A camera quadcopter carries its battery on this deck, 200 of which are needed a year. Measured from the frame's centre, x right and y rearward, it rests on eight M3-tapped standoffs of 6 mm diameter at (±19.6, ±27.2), (±12, 72) and (±17, -54). A 0.25 kg battery lies flat on it, held by a 20 mm strap, and presses down with 25 N in a hard pull-out. Below the front, two camera plates each send a tab up through the deck at (±11.5, -56), in a silicone sleeve 4.7 mm wide across x and 9.7 mm long. The camera cage rises above deck level ahead of y = -66, and an antenna mount rises behind y = 77.3. Under the deck's edges stand two side covers, whose tops reach 22 mm out from the centre line, and 23.6 mm round the standoffs at y = ±27.2.

The battery load decides this plate. Phenolic laminate 2 mm thick is routed to an outline that widens to 47 mm over the middle standoffs. Two strap slots, 22 x 3 mm, lie 12 mm either side of the centre.

Taken as a beam between standoffs 54.4 mm apart, 25 N gives 340 N mm. The net width at the centre, after slots and window, is 24 mm, so the stress is 21 MPa. The 3.5 mm strips between slots and window, under which the strap runs, add up to 15 MPa if they alone bear the battery. The laminate bears about 100 MPa.

The sleeve slots are 4.6 x 9.6 mm, 0.1 mm under the silicone each way, so that the sleeves stay put. Screw holes are plain 3.2 mm: a 2 mm plate has little depth for a countersink, so low-head screws suit it under the battery. Lobes carry the front standoffs, whose holes would otherwise lie on the edge of the 34 mm wide nose.

The model, in build123d:

```python
"""Top plate."""

from math import atan2, cos, degrees, radians, sin
from build123d import *

MOTOR_X, MOTOR_Y = 92, 69
ARM_ANGLE = degrees(atan2(MOTOR_Y, MOTOR_X))
TOP_T = 2
CAGE_T = 3
CAMERA_W = 20
M3_CLEAR = 3.2
ROOT_HOLE_X, ROOT_HOLE_Y = 32, 10  # a middle standoff, along and across the arm below it
FORE_HALF = 17
BROW_Y, TAIL_Y, TAIL_HALF = -65, 77, 17
BROW = [(3.6, -61.5, 2), (6, BROW_Y, 2), (FORE_HALF, BROW_Y, 3)]
FRONT_POST = (17, -54)  # ties the two decks together beside the camera cage
LOBE_HALF, LOBE_L = 20.6, 8
FRONT_LOBE = [(LOBE_HALF, FRONT_POST[1] - LOBE_L / 2, 5), (LOBE_HALF, FRONT_POST[1] + LOBE_L / 2, 5), (FORE_HALF, -44, 5)]
GUARD_NUT = (4.6, -79.5)  # lies ahead of this plate, and makes no hole in it
TAIL_POST = (12, 72)
TOP_HALF, TOP_WAIST = 23.6, 22  # over the arm standoffs, and over the side covers' panels
TOP_LOBES = [(TOP_HALF, 31, 4), (TOP_HALF, 22, 8), (TOP_WAIST, 16, 8)]
TOP_TAIL = [(17, 38, 8), (14.3, 45, 10), (14.3, 55, 6), (TAIL_HALF, 63, 4), (TAIL_HALF, TAIL_Y, 3.5)]
TOP_SLOT_X, TOP_SLOT_Y, TOP_SLOT_L, TOP_SLOT_W = 7.7, 43.5, 18, 3.2
STRAP_X, STRAP_L, STRAP_W = 12, 22, 3  # for a 20 mm battery strap
TOP_WINDOWS = [(0, 14, 30), (-36, 16, 22)]  # y, width, length
WINDOW_R = 2.5
TAB_L = 8
HEAD_TAB = -56
LINER_WALL = 1
LINER_BITE = 0.15
LINER_GRIP = 0.05
LINER_R = 1.3
LINER_W, SLEEVE_L = (size + 2 * (LINER_WALL - LINER_BITE) for size in (CAGE_T, TAB_L))
TAB_SLOT_W, TAB_SLOT_L = LINER_W - 2 * LINER_GRIP, SLEEVE_L - 2 * LINER_GRIP


def turned(x, y, angle):
    a = radians(angle)
    return x * cos(a) - y * sin(a), x * sin(a) + y * cos(a)


def both_sides(half):
    """A right half, and its mirror image across the y axis."""
    return half + [(-x, *rest) for x, *rest in reversed(half) if x]


def both_flanks(half):
    """An upper half, and its mirror image across the x axis."""
    return [(x, -y, *rest) for x, y, *rest in half if y] + half[::-1]


def four_ways(x, y):
    return [(x, -y), (-x, -y), (x, y), (-x, y)]


def outline(corners, plane=Plane.XY):
    """A sketch through corners (x, y, radius)."""
    with BuildSketch(plane) as sketch:
        Polygon(*[corner[:2] for corner in corners], align=None)
        for x, y, radius in corners:
            if radius:
                fillet(sketch.vertices().sort_by_distance((x, y, 0))[0], radius)
    return sketch.sketch


ARM_POSTS = four_ways(*turned(ROOT_HOLE_X, ROOT_HOLE_Y, ARM_ANGLE))
TAIL_POSTS, FRONT_POSTS, GUARD_NUTS = (both_sides([spot]) for spot in (TAIL_POST, FRONT_POST, GUARD_NUT))
LINER_X = CAMERA_W / 2 + CAGE_T / 2
HEAD_LINERS = [(LINER_X, HEAD_TAB), (-LINER_X, HEAD_TAB)]

side = BROW + FRONT_LOBE + [(FORE_HALF, -TOP_TAIL[0][1], 5)] + both_flanks(TOP_LOBES) + TOP_TAIL
with BuildPart() as plate:
    extrude(outline(both_sides(side)), TOP_T)
    with BuildSketch():
        with Locations((TOP_SLOT_X, TOP_SLOT_Y), (-TOP_SLOT_X, TOP_SLOT_Y)):
            SlotOverall(TOP_SLOT_L, TOP_SLOT_W, rotation=90)
        with Locations((STRAP_X, 0), (-STRAP_X, 0)):
            SlotOverall(STRAP_L, STRAP_W, rotation=90)
        for y, width, length in TOP_WINDOWS:
            with Locations((0, y)):
                RectangleRounded(width, length, WINDOW_R)
        with Locations(*HEAD_LINERS):
            RectangleRounded(TAB_SLOT_W, TAB_SLOT_L, LINER_R)
    extrude(amount=TOP_T, mode=Mode.SUBTRACT)
    with Locations(*ARM_POSTS, *TAIL_POSTS, *FRONT_POSTS):
        Hole(M3_CLEAR / 2)

result = plate.part
```
